- Outer skin of a powered artificial left hand. It should pass for a real one at arm's length.
- It lies on a soft inner hand, about 75 mm wide across the palm, whose outside runs 1 mm under the wanted skin surface.
- Measured from the cuff's end, a clamping ring of 53.4 mm diameter lies at 68.5 to 75 mm. Below it the cuff hides the wrist joint and the end of the forearm socket, 50 mm across.
- Fingers and thumb each swing 48 degrees, and the skin between them must follow without tiring the motor.
- Five separate nails are bonded on.
- Sweat, rain, food, and washing between users. Clinic staff change it by hand in minutes.
- 1,500 a year.

To go on, the wrist of the cover has to pass over the palm and the thumb's root, which stretches it by a third or more. Silicone does that, springs back, and washes clean of most stains. I mould it over a mandrel, nominally 1 mm thick, and peel it off. That fills exactly the space above the inner hand and adds little resistance where thumb and fingers part.

The end of the cuff rolls inward, so no cut edge shows. Folds at the joints are up to 0.45 mm deep, which leaves about 0.55 mm of wall. Finer lines across the knuckles, the palm and the thumb's web are ridges in the mould and run out at both ends.

Each nail gets a bed 0.4 mm deep. It places the nail for bonding and leaves 0.6 mm of skin beneath.

CAD program (CadQuery, mm):

```python
"""Cover."""

import math
import cadquery as cq

COVER_WALL = 1.0
SKIN_TILT = 41  # cover and inner hand have their own z along the line that parts thumb from fingers
CUFF = [(-2, 1.5, 20, 20), (-0.5, 1.5, 25, 24), (4, 1, 28.5, 27.5), (10, 0.5, 30.5, 30), (19, -0.5, 31, 31.5), (30, -0.5, 30.5, 32), (46, -0.5, 29.5, 31),
        (62, 0, 28.5, 29.5), (76, 0, 28, 28), (84, 0, 28, 28), (91, 0, 28, 28), (96.5, 0, 28, 28), (99, 0, 27.5, 28), (103, 0, 27, 28)]
HEEL = [[(-5, -29, 112), (-18.5, -22.5, 112), (-26.5, -10, 112), (-27.5, 5, 112), (-21.5, 19, 112), (-10, 28.5, 112),
         (5, 29.5, 112), (18, 21.5, 112), (26, 8, 111), (28.5, -7, 110), (23.5, -19.5, 110), (11, -27.5, 111)],
        [(-7, -32.5, 123), (-21, -25, 123), (-27.5, -11, 123), (-28, 6, 123), (-21, 22, 123), (-9, 33.5, 122),
         (7, 34.5, 122), (20, 23, 122), (28, 8.5, 121), (33.5, -7, 119), (29, -22, 119), (13, -31, 122)],
        [(-10, -35.5, 135), (-24, -26, 135), (-29, -9, 136), (-27.5, 9, 136), (-20, 26, 135), (-5, 38.5, 134),
         (13, 34, 134), (20, 19, 134), (30, 8, 132), (37, -7, 127), (34, -24.5, 127), (15, -34, 134)]]
PALM = [(-12, -37, 148), (-22, -33.5, 148), (-28, -25.5, 148), (-29, -16, 149), (-30, -6.5, 149), (-29, 3, 149), (-27, 12, 148), (-23.5, 21, 147),
        (-18.5, 29.5, 146), (-11, 36.5, 145), (-1, 40, 145), (10, 37.5, 145), (17, 30, 145), (17.5, 21.5, 146), (16, 13.5, 147), (19, 6, 149),
        (27, 5, 144), (35, 1.5, 138.5), (40, -7, 135), (41.5, -16, 134), (39, -24, 135.5), (30, -30.5, 140), (18, -33, 146), (3, -34.5, 150)]
THUMB_WEB = [(12, -6.5, 161), (11, -16, 164), (9, -26, 161)]
KNUCKLES = [[(-13, -37, 159), (-23, -34, 159), (-31, -26, 160), (-28.5, -16, 163), (-33.5, -6.5, 166), (-28, 3, 164), (-29, 12.5, 162), (-22, 21.5, 160),
             (-19, 30, 157), (-11, 37.5, 156), (-1, 40.5, 155), (10, 37.5, 155), (17, 30, 156), (15.5, 21.5, 158), (11.5, 12.5, 160), (9, 3, 162),
             (5, -6.5, 166), (4, -16, 167), (3, -26, 166), (-3, -34, 162)],
            [(-10, -36.5, 172), (-19, -33.5, 173), (-22.5, -26, 174), (-19.5, -16.5, 176), (-26, -6.5, 176), (-19, 3, 177), (-21.5, 12.5, 175), (-15, 22, 172),
             (-13, 31, 167), (-9, 38, 165), (0, 40, 164), (8.5, 37.5, 164), (12, 30.5, 164), (7.5, 22, 169), (7, 12.5, 172), (2, 3, 176),
             (3, -6.5, 176), (-1, -16.5, 178), (2, -26, 176), (-2, -33.5, 174)]]
FINGER_WEBS = [(-10, -16.5, 180), (-8, 3, 180), (-4, 22, 174)]
DIGITS = {
    "index": [(-17.5, 185, 4, 181, -26.5, 19), (-14.5, 194, 6, 187, -26.5, 18.5), (-13, 199, 6, 188.5, -26.5, 19), (-10.5, 203, 5, 189.5, -26.5, 19.5),
              (-7, 205.5, 6.5, 190, -26.5, 19), (-2.5, 207.5, 9, 190.5, -26.5, 18.5), (5, 211, 14, 193.5, -26.5, 18), (13, 215.5, 19.5, 197, -26, 18),
              (15.5, 217, 20, 200, -26, 18.5), (18.5, 218, 22.5, 199.5, -26, 18), (25, 219.5, 29, 201.5, -26, 18.5), (31.5, 220.5, 35.5, 203.5, -26, 18),
              (38, 220.5, 39.5, 208, -26, 14), (41, -26, 213.5)],
    "middle": [(-18.5, 188.5, 3, 183.5, -6.5, 18.5), (-13.5, 198.5, 5, 191, -6.5, 18), (-11, 204, 5.5, 192.5, -6.5, 18.5), (-8, 209, 5, 194, -6.5, 19),
               (-4, 211, 7, 194, -6.5, 18.5), (0.5, 213, 10, 195, -6.5, 18), (8, 217, 16, 198.5, -6.5, 17.5), (16, 220.5, 21.5, 202, -6.5, 17.5),
               (19, 221.5, 22.5, 204, -6.5, 18), (21.5, 222.5, 25.5, 203.5, -6.5, 17.5), (28.5, 223, 32.5, 205, -6.5, 18), (35.5, 224.5, 40, 207.5, -6.5, 17.5),
               (42, 225, 44, 212, -6.5, 14), (45, -6.5, 218.5)],
    "ring": [(-17, 188.5, 3.5, 184.5, 13, 17.5), (-15, 197.5, 3.5, 192, 13, 17), (-14, 203, 3.5, 193.5, 13.5, 17.5), (-12.5, 207.5, 3, 195.5, 13.5, 18),
             (-9, 210.5, 4.5, 196, 13.5, 17.5), (-5, 213, 7, 198, 13.5, 17), (1, 217.5, 11, 202, 13.5, 16.5), (6.5, 222, 16.5, 207, 13.5, 16.5),
             (8.5, 224, 17.5, 210, 13.5, 17), (11, 226, 20, 210.5, 13.5, 16.5), (16, 228, 25, 214, 13.5, 17), (21.5, 231.5, 29.5, 218, 13.5, 16.5),
             (27, 233.5, 31.5, 223.5, 13.5, 13), (31, 13.5, 229.5)],
    "little": [(-11, 173, 9.5, 171, 31.5, 16.5), (-10, 180, 8, 177, 32, 15.5), (-9.5, 185, 7, 179, 32, 15.5), (-8.5, 189, 6, 181, 32, 16),
               (-6, 192, 7, 181.5, 32, 15.5), (-3, 194, 9, 183, 32, 15), (1.5, 197.5, 12, 185.5, 32, 15), (6.5, 200.5, 15, 188, 32, 14.5),
               (8.5, 202, 15.5, 190.5, 32, 15), (10.5, 203.5, 18, 190.5, 32, 14.5), (15.5, 206.5, 23, 193.5, 32, 15), (21, 209.5, 27.5, 197, 32, 14.5),
               (26, 211, 30, 202, 32, 11.5), (29.5, 32, 207.5)],
    "thumb": [(44, 141.5, 21, 163.5, -16, 30), (48, 149.5, 27.5, 165.5, -16, 27), (51.5, 156.5, 33, 170.5, -16, 24.5), (55.5, 163.5, 37, 177, -16, 23),
              (58.5, 169, 40.5, 181, -16, 23.5), (60.5, 172.5, 42.5, 182, -16, 24), (62, 177.5, 41.5, 186, -16, 23.5), (64.5, 185, 44.5, 192.5, -16, 24),
              (67, 192.5, 48.5, 198.5, -16, 22.5), (68, 200, 54.5, 203, -16, 17), (62, -16, 204)]}
FOLDS = [*[(name, *fold) for name in ("index", "middle", "ring", "little") for fold in
           ((0, 2, 5 if name == "index" else 6, 0.4), (4, 2, 6, 0.4), (9, 2, 6, 0.4), (3, -1, 1, 0.25), (4, -1, 1, 0.25), (5, -1, 1, 0.25), (8, -1, 1, 0.2), (9, -1, 1, 0.2))],
         ("thumb", 2, 5, 8, 0.3), ("thumb", 3, 5, 8, 0.3), ("thumb", 5, 3, 9, 0.45), ("thumb", 5, -2, 1, 0.25),
         ("palm", 1, 11, 17, 0.4), ("arm", 11, 13, 28, 0.25), ("arm", 12, 14, 25, 0.2)]
CREASES = [(0.35, (-12, 169), (-5, 170.5), (0.5, 172.5)),  # root of the index
           (0.35, (-12, 157), (-2, 161), (4.5, 164)), (0.2, (-14.5, 158.5), (-9.5, 160), (-5, 161.5)), (0.25, (8, 162.5), (4, 159.5), (-0.5, 151.5)),  # palm lines
           (0.35, (26.5, 163), (29.5, 157.5), (35.5, 150.5)), (0.35, (32, 167), (33.5, 163.5), (36.5, 160)),  # root of the thumb
           *[(0.2, *line) for line in (((9, 159), (6, 155), (3.5, 150)), ((11, 158), (8.5, 153), (7, 148)), ((10.5, 150), (9.5, 143), (8.5, 137)), ((15.5, 159.5), (13.5, 152), (12, 138)),
                                       ((16.5, 157), (16, 151), (17, 144.5)), ((18, 157), (18.5, 151.5), (19, 146)), ((20, 158), (21.5, 152), (22.5, 145.5)),
                                       ((22, 158.5), (23.5, 152.5), (25, 147.5)))]]  # the fan on the web
KNUCKLE_LINES, KNUCKLE_ANGLE, KNUCKLE_DEPTH = {**dict.fromkeys(("index", "middle", "ring", "little"), (2.2, 2.6, 4.5, 8.5)), "thumb": (0.8, 3.7, 4.4)}, 65, 0.2
NAILS = {"index": (10.8, 12.95, 60), "middle": (10.8, 12.9, 62), "ring": (10.7, 12.8, 56), "little": (10.9, 12.8, 52), "thumb": (7.85, 9.9, 53)}
NAIL_BED = 0.4


def blend(*parts):
    """The sum of (weight, point) pairs."""
    x = y = z = 0.0
    for w, p in parts:
        x, y, z = x + w * p[0], y + w * p[1], z + w * p[2]
    return x, y, z


def mean(points):
    return tuple(sum(c) / len(points) for c in zip(*points))


def hoop(centre, u, v, count, start=0):
    """Cage points of an ellipse with the half axes u and v."""
    grow = 3 / (2 + math.cos(2 * math.pi / count))
    turns = [math.radians(start + 360 * k / count) for k in range(count)]
    return [blend((1, centre), (grow * math.cos(t), u), (grow * math.sin(t), v)) for t in turns]


def cage():
    """The hand's control cage: its points, its quads, and the hoops of each chain."""
    points, quads, chains = [], [], {}

    def put(new):
        points.extend(new)
        return list(range(len(points) - len(new), len(points)))

    def chain(name, first, rows):
        chains[name] = [first, *map(put, rows)]
        for a, b in zip(chains[name], chains[name][1:]):
            quads.extend((a[(k + 1) % len(a)], a[k], b[k], b[(k + 1) % len(a)]) for k in range(len(a)))
        return chains[name][-1]

    def digit(name, first):
        *rows, tip = DIGITS[name]
        side = -1 if name == "thumb" else 1
        end = chain(name, first, [hoop(((xb + xp) / 2, y, (zb + zp) / 2), ((xb - xp) / 2, 0, (zb - zp) / 2), (0, side * w / 2, 0), len(first))
                                  for xb, zb, xp, zp, y, w in rows])
        middle = mean([points[i] for i in end])
        if name == "thumb":
            crown = put([blend((1, tip), (0.42, points[i]), (-0.42, middle)) for i in end[::3]])
            for k in range(4):
                quads.append((end[3 * k + 1], end[3 * k], end[3 * k - 1], crown[k]))
                quads.append((end[3 * k - 1], end[3 * k - 2], crown[k - 1], crown[k]))
            quads.append(tuple(crown[::-1]))
        else:
            crown = put([blend((1.35, tip), (-0.35, middle))])
            quads.extend((end[k + 1], end[k], end[k - 1], crown[0]) for k in (0, 2, 4, 6))

    arm = [hoop((x, 0, z), (a, 0, 0), (0, -b, 0), 24, 100) for z, x, a, b in CUFF]
    for p in HEEL:
        between = [blend((9 / 16, p[k]), (9 / 16, p[k - 11]), (-1 / 16, p[k - 1]), (-1 / 16, p[k - 10])) for k in range(12)]
        arm.append([q for pair in zip(p, between) for q in pair])
    palm, web = chain("arm", put(arm[0]), [*arm[1:], PALM]), put(THUMB_WEB)
    digit("thumb", palm[19:] + web[::-1] + palm[15:19])
    top = chain("palm", palm[:16] + web + palm[23:], KNUCKLES)
    sides = [top[0], *put(FINGER_WEBS), top[10]]
    for k, name in enumerate(("index", "middle", "ring", "little")):
        digit(name, [*top[2 * k + 2:2 * k + 4], sides[k + 1], *top[17 - 2 * k:20 - 2 * k], sides[k], top[2 * k + 1]])
    return points, quads, chains


POINTS, QUADS, CHAINS = cage()


def subdivide(points, quads):
    """One Catmull-Clark step; each quad becomes four, in the order of its corners."""
    middles, edges, around = [mean([points[i] for i in q]) for q in quads], {}, [[] for _ in points]
    for middle, q in zip(middles, quads):
        for k in range(4):
            edges.setdefault(frozenset((q[k], q[k - 1])), []).append(middle)
            around[q[k]] += [middle, points[q[k - 1]]]
    new = [blend((1 - 4 / len(a), p), (4 / len(a), mean(a))) for p, a in zip(points, around)]
    at = {edge: len(new) + k for k, edge in enumerate(edges)}
    new += [mean([*beside, *(points[i] for i in edge)]) for edge, beside in edges.items()]
    fine = []
    for m, (a, b, c, d) in enumerate(quads, len(new)):
        ab, bc, cd, da = (at[frozenset(edge)] for edge in ((a, b), (b, c), (c, d), (d, a)))
        fine += [(a, ab, m, da), (ab, b, bc, m), (m, bc, c, cd), (da, m, cd, d)]
    return new + middles, fine


def normals(points, quads):
    sums = [cq.Vector(0, 0, 0) for _ in points]
    for q in quads:
        a, b, c, d = (points[i] for i in q)
        normal = cq.Vector(blend((1, c), (-1, a))).cross(cq.Vector(blend((1, d), (-1, b)))).normalized()
        for i in q:
            sums[i] = sums[i] + normal
    return [s.normalized().toTuple() for s in sums]


def through(grid):
    """The poles of the quartic patch that passes through 5 x 5 points."""
    weights = [(12, 0, 0, 0, 0), (-13, 48, -36, 16, -3), (26 / 3, -128 / 3, 80, -128 / 3, 26 / 3), (-3, 16, -36, 48, -13), (0, 0, 0, 0, 12)]
    for _ in range(2):
        grid = [[blend(*((w / 12, p) for w, p in zip(row, line))) for line in grid] for row in weights]
    return grid


def layer(depth):
    """The poles of the smooth surface at that depth under the skin, one patch for each quad of the cage; the skin itself has the folds."""
    points, quads = subdivide(POINTS, QUADS)
    outward = normals(points, quads)
    points, quads = subdivide([blend((1, p), (-depth, n)) for p, n in zip(points, outward)], quads)
    around = [[] for _ in points]
    for q in quads:
        for k in range(4):
            around[q[k]] += [(4, points[q[k - 1]]), (1, points[q[k - 2]])]
    points = [blend((len(a) / (len(a) + 10), p), (4 / len(a) / (len(a) + 10), blend(*a))) for p, a in zip(points, around)]
    corners, grids = ((0, 0), (1, 0), (1, 1), (0, 1)), {}
    for k, quad in enumerate(QUADS):
        spots = {(2 * a[0] + b[0] + c[0], 2 * a[1] + b[1] + c[1]): quads[16 * k + 4 * i + j][n]
                 for i, a in enumerate(corners) for j, b in enumerate(corners) for n, c in enumerate(corners)}
        grids[quad] = [[spots[u, v] for v in range(5)] for u in range(5)]
    dents, rims = {}, {(q[0], q[1]): [line[0] for line in grid] for q, grid in grids.items()}
    for name, row, first, last, deep in FOLDS if depth == 0 else ():
        ids = CHAINS[name][row]
        for k in range(first - 1, last + 1):
            a, b = ids[k % len(ids)], ids[(k + 1) % len(ids)]
            for step, spot in enumerate(rims[b, a][::-1]):
                fade = max(min(k + step / 4 - first + 0.5, last + 0.5 - k - step / 4, 1), 0)
                dents[spot] = blend((-deep * fade * (1 - step / 4), outward[a]), (-deep * fade * step / 4, outward[b]))
    return {quad: [[blend((1, p), (1, dents.get(i, (0, 0, 0)))) for p, i in zip(*lines)] for lines in zip(through([[points[i] for i in line] for line in grid]), grid)]
            for quad, grid in grids.items()}


SKIN = layer(0)


def ruled(a, b):
    """The face between the Bezier curves with these poles."""
    return cq.Face.makeRuledSurface(*(cq.Edge.makeBezier([cq.Vector(p) for p in poles]) for poles in (a, b)))


def patch(poles):
    """The quartic Bezier face with these 5 x 5 poles."""
    face = ruled(poles[0], poles[-1])
    surface = face._geomAdaptor()
    surface.IncreaseDegree(4, 4)
    for i, line in enumerate(poles, 1):
        for j, p in enumerate(line, 1):
            surface.SetPole(i, j, cq.Vector(p).toPnt())
    return face.trim(0.0, 1.0, 0.0, 1.0)


def sheet(poles, row):
    """The faces of a layer above that row of the cuff, and the poles of the edges that it ends in."""
    patches = list(poles.values())[24 * row:]
    return [patch(p) for p in patches], [[line[0] for line in p] for p in patches[:24]]


def band(rim, other):
    return [ruled(a, b) for a, b in zip(rim, other)]


def sewn(faces):
    """The solid within these faces, sewn from the first face that turns it right side out."""
    solids = (cq.Solid.makeSolid(cq.Shell.makeShell(faces[k:] + faces[:k])) for k in range(len(faces)))
    return next(solid for solid in solids if solid.Volume() > 0)


def wall(outer, inner, row):
    """The shell between two layers."""
    (outside, rim), (inside, lip) = sheet(outer, row), sheet(inner, row)
    return sewn([*outside, *inside, *band(rim, lip)])


def on_digit(name, row, angle):
    """The point of the skin at that hoop and angle from the digit's back."""
    hoops = CHAINS[name]
    a, b = hoops[int(row)], hoops[int(row) + 1]
    k, u = divmod(angle / 360 * len(a), 1)
    k, n = int(k) % len(a), (int(k) + 1) % len(a)
    shares = [[math.comb(4, i) * t ** i * (1 - t) ** (4 - i) for i in range(5)] for t in (1 - u, row % 1)]
    return cq.Vector(blend(*((s * t, p) for s, line in zip(shares[0], SKIN[a[n], a[k], b[k], b[n]]) for t, p in zip(shares[1], line))))


def digit_spot(name, row, angle):
    """A point of a digit's skin, and its normal."""
    p = on_digit(name, row, angle)
    return p, (on_digit(name, row + 0.02, angle) - p).cross(on_digit(name, row, angle + 1) - p).normalized()


def side_spot(x, z):
    """The point of the skin on the thumb side, and its normal."""
    patches = [patch(poles) for poles in SKIN.values() if math.dist((x, z), poles[2][2][::2]) < 15 and poles[2][2][1] < -15]
    face = cq.Compound.makeCompound(patches).facesIntersectedByLine((x, -60, z), (0, 1, 0))[0]
    line = cq.Edge.makeLine(cq.Vector(x, -60, z), cq.Vector(x, 60, z))
    p = sorted((v.Center() for v in line.split(face).Vertices()), key=lambda c: c.y)[1]
    normal = face.normalAt(p)
    return p, normal * math.copysign(1, -normal.y)


def furrow(spots, depth):
    """The ridge in the mould that leaves a line in the skin; it runs out at both ends."""
    sections = []
    for k, ((p, normal), share) in enumerate(zip(spots, (-0.3, 0.8, 1, 0.8, -0.3))):
        across = normal.cross(spots[min(k + 1, 4)][0] - spots[max(k - 1, 0)][0]).normalized() * 0.8
        sections.append(cq.Wire.makePolygon([p - normal * (depth * share), p + normal * 0.4 + across, p + normal * 0.4 - across], close=True))
    return cq.Solid.makeLoft(sections)


def furrows():
    ridges = []
    for depth, *points in CREASES:
        curve = cq.Edge.makeSpline([cq.Vector(x, z, 0) for x, z in points])
        places = [curve.positionAt(k / 4) for k in range(5)]
        ridges.append(furrow([side_spot(p.x, p.y) for p in places], depth))
    return [*ridges,
            *[furrow([digit_spot(name, row, KNUCKLE_ANGLE * k / 2) for k in range(-2, 3)], KNUCKLE_DEPTH) for name, rows in KNUCKLE_LINES.items() for row in rows]]


def nail_bed(name):
    """A nail's plane, and in it 5 x 5 points of its bed, each with the rise that one millimetre of thickness takes."""
    root, edge, half = NAILS[name]

    def spot(u, v):
        row, angle = (root + edge) / 2 + (edge - root) / 2 * v * math.sqrt(1 - 0.42 * u * u), half * u * math.sqrt(1 - 0.42 * v * v)
        p, normal = digit_spot(name, row, angle)
        return p - normal * NAIL_BED, normal

    centre, up = spot(0, 0)
    plane = cq.Plane(origin=centre, xDir=(0, 1, 0), normal=(up.x, 0, up.z))
    steps = (-1, -0.5, 0, 0.5, 1)
    return plane, [[(plane.toLocalCoords(p), 1 / n.dot(up)) for p, n in (spot(u, v) for v in steps)] for u in steps]


def nail_face(bed, height):
    """The poles of a face at that height above the nail's bed."""
    return through([[(p.x, p.y, p.z + rise * height) for p, rise in line] for line in bed])


def borders(poles):
    return [poles[0], poles[-1], [line[0] for line in poles], [line[-1] for line in poles]]


def slab(bottom, top):
    """The solid between two faces."""
    return sewn([patch(bottom), *band(borders(bottom), borders(top)), patch(top)])


def nail_inlays():
    inlays = []
    for name in NAILS:
        plane, bed = nail_bed(name)
        inlays.append(slab(nail_face(bed, 0), nail_face(bed, 2)).moved(cq.Location(plane)))
    return inlays


cover = wall(SKIN, layer(COVER_WALL), 1).cut(*nail_inlays(), *furrows()).clean()

result = cq.Workplane(obj=cover).rotate((0, 0, 0), (0, 1, 0), -SKIN_TILT)
```
